Job: the hub of a driven wheel on an indoor carrier, 400 a year. A TPU tyre, 134 mm inside, 150 mm outside and 50 mm wide, is moulded straight onto it.

Datum is the tyre's middle plane, positive outward. The axle is 25 mm with a parallel key 8 × 7 × 18 standing 3 mm proud of the shaft, from -17 to +1. A spacer of 31 mm outside diameter ends at -18.5 and takes the hub's inner face. The axle's 25 mm seat ends at +3.5; beyond it a 42 mm washer and an M16 nut must clamp the hub, not the seat. On the inner side, four 10 mm screw heads on a 70 mm circle stand still and reach to -23.5.

The wheel carries 550 N, double on bumps, and up to 23 Nm in both directions.

The hub has to reach a 134 mm rim while leaving room for fixed screw heads inside and a nut outside. So it is a disc with both sides dished to 114 mm, which leaves a 10 mm rim over the full 50 mm for the tyre.

The web runs from -18.5 to +4. That meets the spacer, gives the whole key its length, and stands 0.5 mm beyond the axle's seat so that the washer clamps aluminium. The screw heads keep 5 mm to the web.

At 23 Nm the key pushes with 23 / 0.0125 = 1,840 N. On its 10 mm straight part, 3 mm high, that is 61 MPa, well within 6061-T6, so no steel insert is needed. The bore is 25.04 mm, a sliding fit for changing a wheel.

It is turned from bar on both sides, the rim is knurled to grip the tyre, and the keyway is broached through.

CAD program (build123d, mm):

```python
"""Wheel core."""

import math
from build123d import *

RAIL_Y = 185
WHEEL_W = 50
TRACK = 480
CORE_D = 134
DISH_D = 114
ROCKER_T = 45
BEARING_SPACER = 14
CUT = Mode.SUBTRACT
HERE = Location()


def outline(*corners):
    """Adds a closed outline to the sketch; a corner is (x, y) or (x, y, radius)."""
    ends = []
    for before, corner, after in zip(corners[-1:] + corners[:-1], corners, corners[1:] + corners[:1]):
        p = Vector(corner[:2])
        if len(corner) == 2:
            ends.append((p, None, p))
            continue
        a, b = (Vector(before[:2]) - p).normalized(), (Vector(after[:2]) - p).normalized()
        half = math.acos(a.dot(b)) / 2
        run = corner[2] / math.tan(half)
        ends.append((p + a * run, p + (a + b).normalized() * (corner[2] / math.sin(half) - corner[2]), p + b * run))
    edges = []
    for (start, middle, end), following in zip(ends, ends[1:] + ends[:1]):
        if middle is not None:
            edges.append(Edge.make_three_point_arc(start, middle, end))
        if (following[0] - end).length > 1e-6:
            edges.append(Edge.make_line(end, following[0]))
    add(Face(Wire(edges)))


def block(x0, x1, y0, y1, z0, z1, mode=Mode.ADD, r=0, axis=Axis.Z):
    """A box between these faces, with its edges along the axis rounded."""
    box = Solid.make_box(x1 - x0, y1 - y0, z1 - z0, Plane((x0, y0, z0)))
    add(box.fillet(r, box.edges().filter_by(axis)) if r else box, mode=mode)


def spun(profile, places=(HERE,), mode=Mode.ADD):
    """Revolves a profile of (radius, z) about the z axis of each place."""
    with BuildSketch(Plane.XZ) as section:
        outline(*profile)
    solid = Solid.revolve(section.sketch.face(), 360, Axis.Z)
    add([place * solid for place in places], mode=mode)


HUB_Y0, HUB_Y1 = RAIL_Y + ROCKER_T / 2 + BEARING_SPACER, 244
WEB_Z0, WEB_Z1 = HUB_Y0 - TRACK / 2, HUB_Y1 - TRACK / 2

h, r, dish = WHEEL_W / 2, CORE_D / 2, DISH_D / 2
with BuildPart() as p:
    spun([(12.52, WEB_Z0 + 0.5), (13.02, WEB_Z0), (dish, WEB_Z0), (dish, -h), (r, -h), (r, h), (dish, h), (dish, WEB_Z1), (13.02, WEB_Z1), (12.52, WEB_Z1 - 0.5)])
    block(0, 15.8, -4, 4, WEB_Z0, WEB_Z1, CUT)  # DIN 6885 keyway

result = p.part
```
